Two parallel links help to carry a brush deck, and when the deck is pushed sideways their bushes cock. Your part ties the links together into one stiff frame.

The links are flat steel, 8 mm thick, 28 mm high, with 160 mm between their pins. Their inner faces are 155 mm apart. Two ties go into each frame, centred 38 mm either side of the links' midpoint. Between the two ties a round cup of 33 mm diameter moves up and down; keep at least 5 mm from it.

The worst side push on the deck is 700 N, 350 N for each link. Everything gets wet, and the frame is painted once complete. 600 ties a year.

Under a side push the links try to lean like the sides of a parallelogram, and the ties must resist that in bending at their ends. Each joint sees 350 N × (38 + 42) mm = 28 N m. A round tube of 25 × 2.5 mm has a section modulus of 906 mm³, so it is stressed to 31 MPa. S235 is ample, and welds to the links.

The tube is sawn square to 155 mm. Its 25 mm diameter lies within the link's 28 mm height, which leaves a little room for weld all round, and the gap between the two tubes is 51 mm, so the cup has 9 mm on each side when the links are level. Welding shuts both ends, so a 4 mm hole at mid-length lets hot air out. The tube is welded in with this hole facing down: paint doesn't reach the inside, so water that gets in must run out again.

The model, in OpenSCAD:

```openscad
// Link tube.

$fn = 96;

CHEEK_Y = 64;
CHEEK_T = 12;
CHEEK_OUT = CHEEK_Y + CHEEK_T;
LINK_Y = CHEEK_OUT + 1.5;
TIE_D = 25;
TIE_T = 2.5;
TIE_VENT = 4;

eps = 0.01;

// A cylinder from z0 to z1.
module rod(diameter, z0, z1) {
    translate([0, 0, min(z0, z1)])
        cylinder(d = diameter, h = abs(z1 - z0));
}

module tie() {
    difference() {
        rod(TIE_D, -LINK_Y, LINK_Y);
        rod(TIE_D - 2 * TIE_T, -LINK_Y - eps, LINK_Y + eps);
        rotate([0, -90, 0])
            rod(TIE_VENT, 0, TIE_D);
    }
}

tie();
```
